On the front of a small engine's crankcase, this piece holds the fixed shaft on which the propeller's pulley turns. From the crank axis at the crankcase face, it mounts on four M8 threads at a 62 mm radius, at 42°, 108°, 222° and 318°, and grips a 30 mm shaft at (6, 100) whose collar rests 38 mm out; the shaft must turn for belt tension and then stay put against 10 Nm. The belt pulls it towards the crank with 1.6 kN at 58 mm out, the propeller pushes it towards the case with 765 N, a 100 mm drum spins round the crank axis from 18 to 42 mm out and an 81 mm hub from 12 mm, on a 25 mm crank, and a plate for the starter motor's tail needs seats 20 mm out at the 42° screw and at (57, −15); 1,500 a year, outdoors.

Belt pull acts on a lever: 1,600 N × 58 mm = 93 Nm about the case face. That calls for depth at little weight, so the piece is gravity die cast in A356 with 2° of draft, then faced, bored, slit and painted.

A yoke 18 mm deep ties the shaft's boss to the two upper screws, and an 18 mm wide rib backs the boss. The rib slopes away from the drum and starts 8 mm clear of it. I estimate 45 MPa at its foot, still to be tested. The rest is an 8 mm plate with arms to the lower screws.

The boss keeps a 6 to 7.5 mm wall round the 30 mm bore. A 2 mm slit and two M6 screws close it on the shaft. At 9 kN each they hold about 0.1 × 2 × 18,000 N × 15 mm = 54 Nm, less what bending the casting takes, against the 10 Nm asked.

The starter's plate sits on two bosses milled to 20 mm; the one at (57, −15) is tapped M6.

The part in FreeCAD (millimetres):

```python
"""Upright."""

import math

import FreeCAD as App
import Part
from FreeCAD import Vector

DRAFT, STOCK = 2, 1.5  # on castings
PITCH = {5: 0.8, 6: 1, 8: 1.25, 12: 1.75}
BOSS_Z = 52
POST_R = 62
POST_ANGLES = (42, 108, 222, 318)
SEAL = (25, 40, 7)
UPRIGHT_T, UPRIGHT_Z, UPRIGHT_BOSS_D, PINCH_Y, PINCH_Z, PINCH_W, SLIT = 8, 90, 44, 22, (62, 80), 30, 2
YOKE_T, YOKE_SEAT, FOOT_SEAT = 18, 20, 10  # a deep yoke ties the boss to the upper screws; heights of the screws' seats
CENTRES = 100
DRUM_D = 100
ECCENTRIC = 6
ECCENTRIC_D = 30
STARTER_STAY = (57, -15)


def polar(radius, angle):
    return radius * math.cos(math.radians(angle)), radius * math.sin(math.radians(angle))


POSTS = [polar(POST_R, a) for a in POST_ANGLES]


def rounds(d, z0, z1, at=(0, 0), draft=0, seam=0):
    """Bosses or holes along z; with draft they narrow upward. The seam is at an angle from x."""
    height, base = z1 - z0, Vector(*at, z0)
    if draft:
        end = d / 2 - height * math.tan(math.radians(draft))
        shape = Part.makeCone(d / 2, end, height, base)
    else:
        shape = Part.makeCylinder(d / 2, height, base)
    return shape.rotated(base, Vector(0, 0, 1), seam) if seam else shape


def hull(discs, z0, z1):
    """Circles, counterclockwise, and the tangents between them, with draft upward."""
    normals = []
    for (a, ra), (b, rb) in zip(discs, discs[1:] + discs[:1]):
        heading = math.degrees(math.atan2(b[1] - a[1], b[0] - a[0]))
        normals.append(heading - math.degrees(math.acos((ra - rb) / math.dist(a, b))))

    sections = []
    for z, inset in [(z0, 0), (z1, (z1 - z0) * math.tan(math.radians(DRAFT)))]:
        arcs = []
        for i, (centre, radius) in enumerate(discs):
            start = normals[i - 1]
            sweep = (normals[i] - start) % 360
            rim = [polar(radius - inset, start + sweep * part) for part in (0, 0.5, 1)]
            arcs.append([Vector(centre[0] + x, centre[1] + y, z) for x, y in rim])
        edges = []
        for arc, following in zip(arcs, arcs[1:] + arcs[:1]):
            edges.append(Part.Arc(*arc).toShape())
            edges.append(Part.LineSegment(arc[2], following[0]).toShape())
        sections.append(Part.Wire(edges))
    return Part.makeLoft(sections, True, True)


def block(x0, x1, y0, y1, z0, z1):
    return Part.makeBox(x1 - x0, y1 - y0, z1 - z0, Vector(x0, y0, z0))


def cast_block(x0, x1, y0, y1, z0, z1, corner):
    """A block with round corners and draft."""
    x0, x1, y0, y1 = x0 + corner, x1 - corner, y0 + corner, y1 - corner
    return hull([(p, corner) for p in [(x0, y0), (x1, y0), (x1, y1), (x0, y1)]], z0, z1)


def tapped(d, depth, z, at):
    """Blind threads down from z, with the tap drill's room under them."""
    pitch = PITCH[d]
    core, floor = round(d - pitch + 0.01, 1) / 2, z - depth - 2 * pitch
    tip = floor - core * math.tan(math.radians(20))
    profile = [(0, z), (d / 2, z), (d / 2, z - depth), (core, z - depth), (core, floor), (0, tip), (0, z)]
    wire = Part.makePolygon([Vector(at[0] + r, at[1], h) for r, h in profile])
    return Part.Face(wire).revolve(Vector(*at, 0), Vector(0, 0, 1), 360)


def link(a, ra, b, rb):
    """Two circles and the tangents between them, as an arm of the casting."""
    return hull([(a, ra), (b, rb)], -STOCK, UPRIGHT_T)


UPRIGHT_SEATS = [(p, 19, YOKE_SEAT if p[1] > 0 else FOOT_SEAT) for p in POSTS] + [(STARTER_STAY, 14, YOKE_SEAT)]  # place, diameter and height of each screw's boss


def upright_casting():
    """Origin on the crank axis, on the face that bears on the case."""
    top, shaft = UPRIGHT_Z - BOSS_Z + STOCK, (ECCENTRIC, CENTRES)
    upright = hull([(p, 8) for p in (POSTS[0], shaft, POSTS[1])], -STOCK, YOKE_T)
    upright = upright.cut(rounds(DRUM_D + 4, UPRIGHT_T - 1, top, draft=-DRAFT))
    for point, near, far in [(shaft, 42, 20)] + [(p, 28, 8.5) for p in POSTS] + [(STARTER_STAY, 27, 6)]:
        upright = upright.fuse(link((0, 0), near, point, far))
    for point, d, seat in UPRIGHT_SEATS:
        upright = upright.fuse(rounds(d, -STOCK, seat + 1, point, DRAFT))
    # the seam is inside the pinch block
    upright = upright.fuse(rounds(UPRIGHT_BOSS_D + 1, -STOCK, top, shaft, DRAFT, seam=90))
    upright = upright.fuse(
        cast_block(ECCENTRIC - PINCH_W / 2 - 1, ECCENTRIC + PINCH_W / 2 + 1, CENTRES, CENTRES + PINCH_Y + 9, -STOCK, top, 4)
    )

    # clears the drum
    slope_y = DRUM_D / 2 + 8 - YOKE_T
    slope = [(slope_y, 0), (slope_y + 60, 60), (slope_y, 60), (slope_y, 0)]
    clearance = Part.Face(Part.makePolygon([Vector(-30, y, z) for y, z in slope])).extrude(Vector(60, 0, 0))
    rib = cast_block(ECCENTRIC - 9, ECCENTRIC + 9, DRUM_D / 2 + 6, CENTRES, 0, top - 3, 3).cut(clearance)

    return (
        upright.fuse(rib)
        .cut(rounds(ECCENTRIC_D - 5, -STOCK, top, shaft, -DRAFT))
        .cut(rounds(SEAL[1] + 1, -STOCK, UPRIGHT_T, draft=-3))
    )


def make_upright():
    top = UPRIGHT_Z - BOSS_Z
    upright = upright_casting().common(block(-80, 80, -80, 150, 0, top))
    upright = upright.cut(rounds(ECCENTRIC_D, 0, top, (ECCENTRIC, CENTRES), seam=90))
    for point in POSTS:
        upright = upright.cut(rounds(9, 0, top, point))
    for point, d, seat in UPRIGHT_SEATS:
        upright = upright.cut(rounds(d + 1, seat, top, point))
    upright = upright.cut(tapped(6, 12, YOKE_SEAT, STARTER_STAY))
    upright = upright.cut(block(ECCENTRIC - SLIT / 2, ECCENTRIC + SLIT / 2, CENTRES, 150, 0, top))
    along = Vector(1, 0, 0)
    for z in PINCH_Z:
        # on the seat of a pinch screw
        seat = Vector(ECCENTRIC - PINCH_W / 2 + 2, CENTRES + PINCH_Y, z - BOSS_Z)
        upright = (
            upright.cut(Part.makeCylinder(11 / 2, 20, seat - along * 20, along))
            .cut(Part.makeCylinder(6.6 / 2, PINCH_W / 2 - 2, seat, along))
            .cut(Part.makeCylinder(6 / 2, 2 * PINCH_W, seat, along))
        )
    return upright.removeSplitter()


result = make_upright()
Part.show(result)
```
